- Frying pan of a two-person camping set. It carries a kilo of food over a gas flame, and a pot stands in it for packing.
- Datum: centre of the underside, z up.
- The pot is 166.4 mm across, with a flat base 146 mm across and a 10 mm heel radius.
- The handle bracket sits outside the wall. It takes three 3 mm solid rivets (3.2 mm holes): two at z 16.6, 5.1 mm either side of the middle, and one at z 27.1 on the middle. Their heads stand 1.8 mm into the pan.
- Heads of the handle wires, 5.8 mm across, rise beside the rim. Their centres are 12 mm either side of the middle and 93.4 mm out from the axis.
- Burner supports span 100 to 140 mm.
- Load: 15 N at the centre, hung from the bracket.
- Flame, acidic food, washing-up; lips and fingers touch the rim.
- 50,000 a year.

The pan must be light, stand on any of the burners and leave room for the pot beside the rivet heads. I draw it from 0.91 mm aluminium 3003. A blank of about 260 mm is only 1.5 times the diameter, so one draw is enough.

The bore is 172 mm: 2.8 mm around the pot, less 1.8 mm of rivet head, leaves 1.0 mm. The 12 mm heel leaves a flat base 150 mm across, wider than the largest supports, and keeps the lower rivet heads on straight wall. The pan is 46 mm high.

The rim is rolled into a 4.5 mm bead, which hides the cut edge and stiffens the mouth. At 181 mm across it clears the wire heads by 0.8 mm. The holes are pierced after drawing so that they stay round. Hard anodising, 30 µm, follows the rolling.

The single upper rivet pulls with 15 × 87 / 10.5 = 124 N. The wall around it is the spot to test.

CAD program (CadQuery, mm):

```python
"""Pan."""

from math import asin, cos, degrees, radians, sin
import cadquery as cq

POT_T, PAN_T = 1.21, 0.91  # sheet gauges; a full pot stresses its wall to 65 MPa beside the rivets
POT_R = 82
PAN_R, PAN_H, PAN_HEEL = 86, 46, 12
BEAD, BEAD_CURL = 4.5, 290  # across the rolled rim; degrees that it is rolled, until its edge lies at the wall
RIVET_HOLE = 3.2
WIRE_BEND = 6
END_PLAY = 0.2
RIVET_X = 5.1
RIVET_PAIR_Z, RIVET_LONE_Z = 16, 5.5
PLATE_RIVETS = [(-RIVET_X, RIVET_PAIR_Z), (RIVET_X, RIVET_PAIR_Z), (0, RIVET_LONE_Z)]
SLEEVE_L = 32
PLATE_R = POT_R + POT_T
LEG = SLEEVE_L + END_PLAY + WIRE_BEND  # from the wire's head to its arm
GRIP_T = 4
SPINE_H = 3.8
SWING_GAP = 1.6  # room for the grips to swing under the pan and over the lid
PAN_Z = SPINE_H + GRIP_T + SWING_GAP
PAN_BRACKET = cq.Location((0, -PAN_R - PAN_T, SPINE_H + LEG), (0, 1, 0), 180)


def plate_rivets():
    """The rivets' places on the bracket's back, z pointing into the vessel."""
    return [
        cq.Location((0, PLATE_R, z), (0, 0, 1), degrees(asin(x / PLATE_R)))
        * cq.Location((0, -PLATE_R, 0), (1, 0, 0), -90)
        for x, z in PLATE_RIVETS
    ]


def vessel_holes(bracket, z):
    """The rivet holes of the vessel that stands at height z."""
    return [(cq.Location((0, 0, -z)) * bracket * place, RIVET_HOLE) for place in plate_rivets()]


def on_arc(center, radius, angle):
    """The point of an arc at an angle in degrees."""
    a = radians(angle)
    return center[0] + radius * cos(a), center[1] + radius * sin(a)


def vessel_section(radius, height, heel, t):
    """Half the section of a vessel's sheet: base, heel, wall and rolled rim."""
    outside = radius + t
    heel_center = (outside - heel, heel)
    rim_z = height - BEAD / 2
    rim_center = (radius + BEAD / 2, rim_z)
    rim_end, rim_mid = 180 - BEAD_CURL, 180 - BEAD_CURL / 2
    return (
        cq.Workplane("XZ")
        .moveTo(0, 0)
        .lineTo(outside - heel, 0)
        .threePointArc(on_arc(heel_center, heel, -45), (outside, heel))
        .lineTo(outside, rim_z)
        .threePointArc(on_arc(rim_center, BEAD / 2 - t, rim_mid), on_arc(rim_center, BEAD / 2 - t, rim_end))
        .lineTo(*on_arc(rim_center, BEAD / 2, rim_end))
        .threePointArc(on_arc(rim_center, BEAD / 2, rim_mid), (radius, rim_z))
        .lineTo(radius, heel)
        .threePointArc(on_arc(heel_center, heel - t, -45), (outside - heel, t))
        .lineTo(0, t)
        .close()
    )


holes = vessel_holes(PAN_BRACKET, PAN_Z)

shell = vessel_section(PAN_R, PAN_H, PAN_HEEL, PAN_T).revolve(360, (0, 0), (0, 1))
for place, d in holes:
    shell = shell.cut(cq.Workplane(cq.Plane(place)).circle(d / 2).extrude(d, both=True))

result = shell
```
